The balancer of a robot arm has two tubes of 140 mm outside diameter side by side, their axes 142 apart, each with a gas spring that is held at the rear; one plate must close the front ends and guide the spring noses, which are 55.8 mm across. It fastens to two welded lugs with M16 threads, 50 mm either side of the midpoint between the tubes and square to the line that joins them, and the tube ends stand 2.5 mm proud of the lugs' faces. The springs' pull does not pass through it, only their sideways shake as the arm swings; at one end of the travel the plate's end round one tube enters a recess with a 78 mm radius about a tube's axis and 33 mm of depth from the lugs' faces, and 400 a year are wanted, painted.

With no pull to carry, S235 plate is enough, milled to outline and painted.

Its length along the springs comes from the guiding. At 25 mm thick it leaves 22 mm of bore round each nose, and 8 mm to the end of the recess. The guide bores are 56 mm, so the noses slide in with 0.2 of play.

The outline is a disc of 76 mm radius about each tube, which keeps 2 mm inside the recess, joined by a 40 mm wide bar that reaches out to the two lug screws. The inside corners have an 11 mm radius for the cutter.

Each tube end sits in a pocket 141 across and 3 deep. That is 0.5 mm deeper than the tubes stand out, so the M16 screws pull the plate onto the lugs' faces, and uneven tube ends after welding do no harm.

CAD program (FreeCAD, mm):

```python
"""Front plate. The origin lies midway between the tubes, on the outer face; the side toward the lugs is up, at z = 25, and the tubes are side by side along y."""

import math
import FreeCAD as App
import Part
from FreeCAD import Vector

LEAD_IN = 0.8
CLEARANCE = {3: 3.4, 4: 4.5, 5: 5.5, 6: 6.6, 8: 9, 10: 11, 12: 13.5, 16: 17.5, 20: 22}
BARREL_D = 140
BARREL_Z = 71
BARREL_RECESS = 3
END_R, FRONT_PLATE_T, LUG_Y = 76, 25, 50
BARREL_PLAY = 1
GAS_NOSE = (56, 8)

BARRELS = [Vector(0, s * BARREL_Z, 0) for s in (-1, 1)]
LUGS = [Vector(s * LUG_Y, 0, 0) for s in (-1, 1)]


def arc_middle(centre, radius, start, end):
    """The middle of the shorter arc from start to end."""
    return centre + ((start - centre) + (end - centre)).normalize() * radius


def end_plan():
    """Two round ends and a bar across them with rounded corners, blended by hollows."""
    half_length, half_width, corner_r, hollow_r = LUG_Y + 20, 20, 19, 11
    barrel = Vector(0, BARREL_Z, 0)
    corner = Vector(half_length - corner_r, half_width - corner_r, 0)

    # The hollow touches the round end and the bar's corner from outside
    across = corner - barrel
    distance = across.Length
    to_end, to_corner = END_R + hollow_r, corner_r + hollow_r
    along = (to_end**2 - to_corner**2 + distance**2) / (2 * distance)
    aside = math.sqrt(to_end**2 - along**2)
    way = across * (1 / distance)
    hollow = barrel + way * along + Vector(-way.y, way.x, 0) * aside

    side = Vector(half_length, corner.y, 0)
    on_corner = corner + (hollow - corner) * (corner_r / to_corner)
    on_end = barrel + (hollow - barrel) * (END_R / to_end)
    right = [
        (side, arc_middle(corner, corner_r, side, on_corner), on_corner),
        (on_corner, arc_middle(hollow, hollow_r, on_corner, on_end), on_end),
    ]
    left = [tuple(Vector(-p.x, p.y, 0) for p in reversed(arc)) for arc in reversed(right)]
    end = (on_end, Vector(0, BARREL_Z + END_R, 0), Vector(-on_end.x, on_end.y, 0))

    # Anticlockwise from the side at +x, one half turn at a time
    edges = []
    for s in (1, -1):
        edges.append(Part.LineSegment(Vector(s * side.x, -s * side.y, 0), Vector(s * side.x, s * side.y, 0)).toShape())
        for arc in right + [end] + left:
            edges.append(Part.Arc(*[Vector(s * p.x, s * p.y, 0) for p in arc]).toShape())
    return Part.Face(Part.Wire(edges))


def make_front_plate():
    plate = end_plan().extrude(Vector(0, 0, FRONT_PLATE_T))
    seat_z = FRONT_PLATE_T - BARREL_RECESS
    nose_r = GAS_NOSE[0] / 2

    for p in BARRELS:
        # barrel seats
        plate = plate.cut(Part.makeCylinder((BARREL_D + BARREL_PLAY) / 2, BARREL_RECESS + 1, p + Vector(0, 0, seat_z)))
        # noses of the gas springs
        plate = plate.cut(Part.makeCylinder(nose_r, FRONT_PLATE_T + 2, p - Vector(0, 0, 1)))
        plate = plate.cut(Part.makeCone(nose_r, nose_r + LEAD_IN, LEAD_IN, p + Vector(0, 0, seat_z - LEAD_IN)))

    # lug screws
    for p in LUGS:
        plate = plate.cut(Part.makeCylinder(CLEARANCE[16] / 2, FRONT_PLATE_T + 2, p - Vector(0, 0, 1)))

    return plate.removeSplitter()


result = make_front_plate()
Part.show(result)
```
